- This part encloses the brake at the back of a servomotor and holds the motor's two electrical sockets.
- Datum: the rear face of the bearing shield, on the motor's axis. A flat lid closes the other end.
- The brake on that face is 104 mm across and 34 mm high. Its leads and the stator's pass beside it.
- Shield and lid are 146 mm square. Four M10 mounting screws, on a 120 mm square, must be reached past the corners with a straight key.
- Four M6 tie bolts run through the whole motor on a 149 mm circle, the first 31° from the socket side's centre line.
- Sockets: power, thread M25 × 1.5; resolver, thread M16 × 1.5. Each has 9 mm of thread. Both face the same side, and their collars are 28.5 and 19.5 mm across.
- Dusty hall, 5 to 40 °C outside; the motor itself runs hot.
- Make 600 a year.

A ring 40 mm high clears the 34 mm brake by 6 mm. Its 124 mm bore leaves 10 mm all round for the leads. I mill it from a block of 6061 in three set-ups: bore, outline and bolt holes from one end, then the other end's face, where the block was gripped, and last the socket threads from the side.

The outline follows the shield's 146 mm square. Notches at the corners let a key reach the mounting screws.

Both sockets sit at mid-height, so the M25 thread keeps 7.5 mm of metal above and below. The wall there is 11 mm, enough for the socket's 9 mm of thread. The resolver socket lies 32 mm to one side, which keeps the two collars 8 mm apart. The tie bolts' 31° start matters here: the one bolt in this wall lies on the other side of the power socket, so the M16 thread can go straight through.

The 6.6 mm bolt holes keep about 9 mm to the bore and nearly 6 mm to the outside.

CAD program (OpenSCAD, mm):

```openscad
// Motor cap. z = 0 is the motor's mounting face, so the brief's datum, the shield's rear face, lies at z = 181; the sockets face +x.

$fn = 96;
eps = 0.01;

M6_CLEARANCE = 6.6;

MOTOR = 146;
MOTOR_BOLTS = 120;
SHIELD_END = 181;
CAP_END = 221;
BARREL_BORE = 124;
TIE_CIRCLE = 149;
TIE_START = 31;
RESOLVER_SIDE = -32;
SOCKET_Z = SHIELD_END + 20;


// The profile that barrel, shield, cap and lid share: a square with a groove at each corner for the mounting screws.
module motor_profile() {
    groove = MOTOR_BOLTS / 2 - 10;
    offset(r = 4) offset(delta = -4)
        offset(r = -10) offset(delta = 10)
            union() {
                square([MOTOR, 2 * groove], center = true);
                square([2 * groove, MOTOR], center = true);
            }
}

// A threaded socket in the +x face, open to the bore.
module socket(size, depth, y) {
    translate([MOTOR / 2 - depth, y, SOCKET_Z])
        rotate([0, 90, 0])
            cylinder(d = size, h = depth + eps);
}


difference() {
    translate([0, 0, SHIELD_END])
        linear_extrude(CAP_END - SHIELD_END)
            motor_profile();

    translate([0, 0, SHIELD_END - 0.5])
        cylinder(d = BARREL_BORE, h = CAP_END - SHIELD_END + 1, $fn = 240);

    for (k = [0:3])
        rotate([0, 0, TIE_START + 90 * k])
            translate([TIE_CIRCLE / 2, 0, SHIELD_END - eps])
                cylinder(d = M6_CLEARANCE, h = CAP_END - SHIELD_END + 2 * eps);

    socket(25, 13, 0);
    socket(16, 26, RESOLVER_SIDE);
}
```
